A circuit board on a live-line robot needs a housing that keeps out water and the line's electric field. The board is 57 × 77 × 1.6 mm with its corners cut off by 10 mm, and has 3.2 mm holes at ±13 and ±33 mm from its centre. Parts reach 1.3 mm below it, and its sockets face up to a flat lid with a 1 mm gasket. The housing stands on a 3 mm deck with 3.4 mm holes at (20, -33) and (-24, 35) from the same centre. It has 70 × 87 mm of floor to itself. It hangs in rain and ice at -30 °C and takes the shocks of breaking ice. The yearly number is 240.

Folded sheet would have seams to seal and to bond, and a casting die won't pay at 240 a year. The box is milled from solid 6061, so that the lid is its only joint.

Outside it is 64 × 84 × 30 mm, with 2.5 mm walls that leave 1 mm round the board. A ledge in each corner holds the board 7.5 mm up. Between the ledges the pocket goes down to a 2.5 mm floor, which gives 5 mm under the board for its parts and solder.

The ledges also take the threads. Board screws enter from above and deck screws from below, all in blind M3 holes whose drilling stops 1.8 mm short of breaking through, so no screw can leak. The board's cut corners leave room for four solid pillars, which take the lid's screws. The pocket's inside corners have a 6.5 mm radius, so a 12 mm cutter can clear them.

The part in CadQuery (millimetres):

```python
"""Shield box."""

import cadquery as cq

PITCH = {3: 0.5, 4: 0.7, 5: 0.8, 6: 1.0, 8: 1.25}
BOX_X = 64
BOX_Y = 84
BOX_TALL = 30
BOX_WALL = 2.5
LID_SCREWS = [(i * (BOX_X / 2 - 4), j * (BOX_Y / 2 - 4)) for i in (-1, 1) for j in (-1, 1)]
BOX_SCREWS, BOX_THREAD = [(20, -33), (-24, 35)], 4.2  # blind, so that no hole passes the seal
BOARD_H = 7.5
LEDGE = (8.5, 28.5)
BOARD_SCREWS = [(i * 13, j * 33) for i in (-1, 1) for j in (-1, 1)]


def rod(mouths, z, way, d, length):
    return cq.Workplane("XY", origin=(0, 0, z)).pushPoints(mouths).circle(d / 2).extrude(way * length)


def tap(mouths, z, way, size, depth):
    """A blind thread, drilled three pitches deeper."""
    thread = rod(mouths, z, way, size, depth)
    drill = rod(mouths, z, way, size - PITCH[size], depth + 3 * PITCH[size])
    return thread.union(drill)


def rounded_block(x, y, z, radius):
    """A block standing on z, with rounded upright edges."""
    return (
        cq.Workplane("XY", origin=(0, 0, z))
        .rect(x, y)
        .extrude(BOX_TALL)
        .edges("|Z")
        .fillet(radius)
    )


def box_room():
    x, y, corner = BOX_X / 2 - BOX_WALL, BOX_Y / 2 - BOX_WALL, 10.5
    return (
        cq.Workplane("XY", origin=(0, 0, BOARD_H))
        .rect(2 * x, 2 * y)
        .extrude(BOX_TALL)
        .edges("|Z")
        .chamfer(corner)
        .edges("|Z")
        .fillet(6.5)
    )


x, y, (ledge_x, ledge_y) = BOX_X / 2 - BOX_WALL - 0.5, BOX_Y / 2 - BOX_WALL - 0.5, LEDGE
lower_room = (
    rounded_block(2 * x, 2 * ledge_y, BOX_WALL, 6.5)
    .union(rounded_block(2 * ledge_x, 2 * y, BOX_WALL, 6.5))
    .edges(
        cq.selectors.BoxSelector(
            (-ledge_x - 0.5, -ledge_y - 0.5, BOX_WALL + 1),
            (ledge_x + 0.5, ledge_y + 0.5, BOX_WALL + BOX_TALL - 1),
        )
    )
    .fillet(2)
)

result = (
    rounded_block(BOX_X, BOX_Y, 0, 4)
    .cut(box_room())
    .cut(lower_room)
    .cut(tap(LID_SCREWS, BOX_TALL, -1, 3, 8))
    .cut(tap(BOARD_SCREWS, BOARD_H, -1, 3, BOX_THREAD))
    .cut(tap(BOX_SCREWS, 0, 1, 3, BOX_THREAD))
)
```
